Where the lifting screw of a 25 kN jack leaves the housing towards the load, a bush guides it; the screw is steel, 30 mm over its thread, and slides without turning, greased but exposed to indoor dust. From the beam's upper face, on which the housing stands, the housing has a 38 mm bore upwards, with a turning wheel hub 10 mm up that can be lifted out at the housing's top, and the 20 mm thick beam has a 55 mm bore downwards, in which the bush must also centre the jack. The machine's limit switches end the stroke; should they fail, the 50 mm eye piece on the screw stops against the bush when retracted, with its pin 45 mm beyond that contact and no more than 70 mm below the beam's upper face, and a worn bush must come out downwards with the housing still bolted on; 1,000 are needed a year.

This bush guides the screw, centres the jack and serves as the last retracted stop, behind the limit switches. It is turned from continuous-cast tin bronze tube, which runs well on steel with grease and wastes little metal in the bore.

The 30.3 mm bore leaves 0.15 mm a side round the screw's crests. Pressing the bush in closes the upper part of the bore by about 0.07 mm, which still leaves about 0.11 mm a side there. The upper part is 38.08 mm across, a 0.08 mm press fit in the housing, with a tapered lead-in at its end. It is 9 mm long and so stays 1 mm clear of the turning hub.

The collar is 55 mm across to fit the beam's bore, and no larger, so the bush can be pressed out through it from above, once the screw and the wheel are out. Its shoulder rests on the housing's sole, so when the eye piece runs against it the force goes into the housing and not into the press fit. At 10 mm thick it puts the retracted pin 10 + 45 = 55 mm below the beam's upper face.

CAD program (build123d, mm):

```python
"""Guide bush."""

from build123d import *

EDGE = 0.5                                  # broken edges
PRESS = 0.08
CLEVIS_D = 50
JOURNAL_D = 38
GUIDE_D = 30.3                              # bore that guides the screw
BUSH_L, BUSH_COLLAR_D, BUSH_COLLAR_L = 9, CLEVIS_D + 5, 10

fit, collar, bore = (JOURNAL_D + PRESS) / 2, BUSH_COLLAR_D / 2, GUIDE_D / 2
with BuildPart() as bush:
    with BuildSketch(Plane.XZ):
        Polygon((bore, BUSH_L - EDGE), (bore, EDGE - BUSH_COLLAR_L), (bore + EDGE, -BUSH_COLLAR_L), (collar - EDGE, -BUSH_COLLAR_L), (collar, EDGE - BUSH_COLLAR_L), (collar, 0),
                (fit, 0), (fit, BUSH_L - 1), (fit - EDGE, BUSH_L), (bore + EDGE, BUSH_L), align=None)
    revolve(axis=Axis.Z)

result = bush.part
```
